Our carrier's battery isolator has to stand where an operator can turn it from outside. Design its support.

The switch fits a panel hole of 22.3 mm. Its axis is 76 mm above a 4 mm steel tray; measure sideways from that axis. Seen from behind the panel, the tray ends 55 mm to the left. Toward the knob it ends 2 mm in front of your panel's face. The knob is 28 mm high and works through a 62 mm hole in a rear cover, whose inner face is 29 mm from your panel's face. Behind your panel the switch body is 52 mm in diameter and 45 mm deep, with three heavy battery leads on its back.

Allow for a 100 N push on the knob. The bay is damp and shakes with the engine. Forty are needed a year.

An upright plate welded to the tray is the simplest panel for a switch that clamps through one hole. It is 4 mm S235, laser cut without a bend, and coated with the tray.

The 22.3 mm hole sits 76 mm up, and the plate ends 32 mm above it. At the top it is 52 mm wide, the same as the switch body, so the body is backed over its full width. On the left it widens toward the foot, which is 68 mm long and stops 13 mm short of the tray's edge, leaving room for the weld. In front only 2 mm of tray is left, so the foot gets a 2 mm fillet there and a 3 mm one behind.

A 100 N push at the axis bends the foot with 7.6 N m. Its section modulus is 68 × 4² / 6 = 181 mm³, so the stress is 42 MPa. The front weld is pulled with at most 7600 / 4 = 1900 N, which is 20 MPa on its throat of 68 × 1.4 mm. That leaves enough for the leads' tug, and a gusset isn't needed. The upper corners are rounded to 10 mm.

The part in build123d (millimetres):

```python
"""Isolator post, drawn as seen from behind the panel, with the knob's face at z = 0. The tray's top is at y = 464, and the switch's axis at x = -5, y = 540."""

from build123d import *

UP = (0, 0, 1)
DOWN = (0, 0, -1)
AHEAD = (1, 0, 0)
FAR = (0, 1, 0)
RIVET_NUT = {6: (9, 12, 13.5, 6.5), 8: (11, 14, 15, 8)}  # countersunk blind rivet nuts: hole, head, length as set, thread
PACK_T = 4
FLOOR_Z = 406
SILL = 50
SILL_TOP = FLOOR_Z + PACK_T + SILL
ISOLATOR_AT = (-5, 540)
SWITCH_HOLE = 22.3
TRAY_T = 4
TRAY_TOP = SILL_TOP + TRAY_T


def at(point, z=UP, x=None):
    """The place at a point whose own Z, and X if given, lie along these directions."""
    return Location(Plane(origin=point, z_dir=z, x_dir=x or (FAR if abs(z[0]) > 0.9 else AHEAD)))


def outline(points, r=0):
    """A polygon with rounded corners; a third number is that corner's own radius."""
    with BuildSketch() as s:
        Polygon(*[p[:2] for p in points], align=None)
        for p in points:
            if radius := p[2] if len(p) > 2 else r:
                fillet(s.vertices().sort_by_distance((p[0], p[1], 0))[0], radius)
    return s.sketch


def holes(d, points):
    """Round holes in the open sketch."""
    with Locations(*points):
        Circle(d / 2, mode=Mode.SUBTRACT)


def nut_seat(d, t, points, axis=UP):
    """Countersunk holes for rivet nuts, through a wall of the open part."""
    with Locations(*[at(p, axis) for p in points]):
        CounterSinkHole(RIVET_NUT[d][0] / 2, RIVET_NUT[d][1] / 2, t, 90)


def plate(section, t, cuts=(), bores=(), seats=(), under=False):
    """A flat plate from z = 0 up: its outline, the sketches cut from it, (diameter, centres) of its round holes, and (thread, centres) of its rivet nuts."""
    with BuildPart() as p:
        with BuildSketch():
            add(section)
            for cut in cuts:
                add(cut, mode=Mode.SUBTRACT)
            for d, points in bores:
                holes(d, points)
        extrude(amount=t)
        for d, points in seats:
            nut_seat(d, t, [(x, y, 0 if under else t) for x, y in points], DOWN if under else UP)
    return p.part


y, z = ISOLATOR_AT

result = plate(outline([(y - 42, TRAY_TOP), (y + 26, TRAY_TOP), (y + 26, z + 32, 10), (y - 26, z + 32, 10)]), TRAY_T, bores=[(SWITCH_HOLE, [ISOLATOR_AT])])
```
